- Hollow drive shaft through a robot's forearm, from a spur gear at the rear to a bevel pinion at the wrist.
- Positions from the spur gear's rear face: gear 0 to 34 mm; ball bearings 57 to 70 and 991 to 1,004; lip seals 72 to 79 and 982 to 989; bevel pinion 1,004 to 1,044; a thrust washer at 1,045.9.
- Gears, bearings and seals all have 30 mm bores. The gears have 5 mm keyways. The front bearing must be held from behind.
- A 15 mm shaft turns separately inside, in needle bearings 21 mm outside and 12 mm long at both ends. A plastic bush of 19.5 mm steadies it halfway and is located by a 3 mm pin. Two O-rings, 17 mm inside and 1.8 mm thick, centre the bush in this shaft's bore.
- Torque: 6 N m, 15 at peak. Speed: 2,320 rpm.
- Its ends run in grease. 100 a year.

Strength is no issue: 15 N m gives 3.5 MPa in a tube of 30 by 20 mm. Whirling matters more. Over 934 mm between bearings the bare tube's first critical speed is about 5,000 rpm. The inner shaft, which hangs on its middle by the bush, brings that down to about 4,300 rpm, still 1.9 times the running speed.

Drawn C45 tube already has the long bore, so only the ends are turned. The outside is ground to a light press fit for the bearing rings.

The tube is 1,045.8 mm long and stops 0.1 mm short of the thrust washer. Each end is bored to 21 mm for 13 mm, to seat a needle bearing. Long lead-ins at the ends protect the seal lips during assembly. Both seals go on from the rear and also cross the key seat there, whose edges would cut them: leave its key out and cover the seat with tape or a thin sleeve until they are past. The front seal also crosses the hole for the bush's pin, so tape that over too.

A circlip groove, 28.6 mm at its root, ends at 991 mm and stops the front bearing. Two key seats 3 mm deep drive the gears. One 3 mm hole through the wall at mid-length takes the bush's pin.

The model, in CadQuery:

```python
"""Outer shaft."""

import cadquery as cq

TIGHT = 0.011
KEY_W, KEY_L, KEY_DEPTH = 5, 12, 3  # DIN 6885 A

FOREARM_L = 1280
TUBE_D, TUBE_BORE, TUBE_FROM, TUBE_TO = 30, 21, 188, FOREARM_L - 46.2
STEADY_L = 30
STEADY_PIN = (3, 6)
STEADY_AT = (TUBE_TO - TUBE_FROM - STEADY_L) / 2
STEADY_PIN_AT = (0, 8.7, STEADY_AT + STEADY_L / 2)
TUBE_KEYS = (22, TUBE_TO - TUBE_FROM - 22)
TUBE_BEARING_AT = 88
TUBE_GROOVE = (28.6, TUBE_BEARING_AT + 13 + 1.6 + TUBE_TO - FOREARM_L, 1.6)  # DIN 471 30 x 1.5: root, far wall from the front end, width


def key_seats(d, heights):
    return (
        cq.Workplane("YZ")
        .workplane(offset=d / 2 - KEY_DEPTH)
        .pushPoints([(0, z) for z in heights])
        .slot2D(KEY_L, KEY_W, 90)
        .extrude(d / 2 + KEY_DEPTH)
    )


def tube_groove():
    """The front bearing is pressed on as far as a circlip in this groove."""
    root, far, width = TUBE_GROOVE
    return (
        cq.Workplane("XY", origin=(0, 0, TUBE_TO - TUBE_FROM - far))
        .circle(TUBE_D / 2 + 1)
        .circle(root / 2)
        .extrude(width)
    )


r, seat, top = (TUBE_D + TIGHT) / 2, TUBE_BORE / 2, TUBE_TO - TUBE_FROM
end = [(seat - 0.5, 13), (seat, 13), (seat, 0.4), (seat + 0.4, 0), (r - 0.8, 0), (r, 2.5)]  # seat of a needle bearing HK1512, and a lead-in for the seal's lip
steady_pin = cq.Workplane("XZ", origin=STEADY_PIN_AT).circle(STEADY_PIN[0] / 2).extrude(-TUBE_D)

shaft = (
    cq.Workplane("XZ")
    .polyline(end + [(radius, top - z) for radius, z in end[::-1]])
    .close()
    .revolve(360, (0, 0, 0), (0, 1, 0))
    .cut(tube_groove())
    .cut(key_seats(TUBE_D, TUBE_KEYS))
    .cut(steady_pin)
)

result = shaft
```
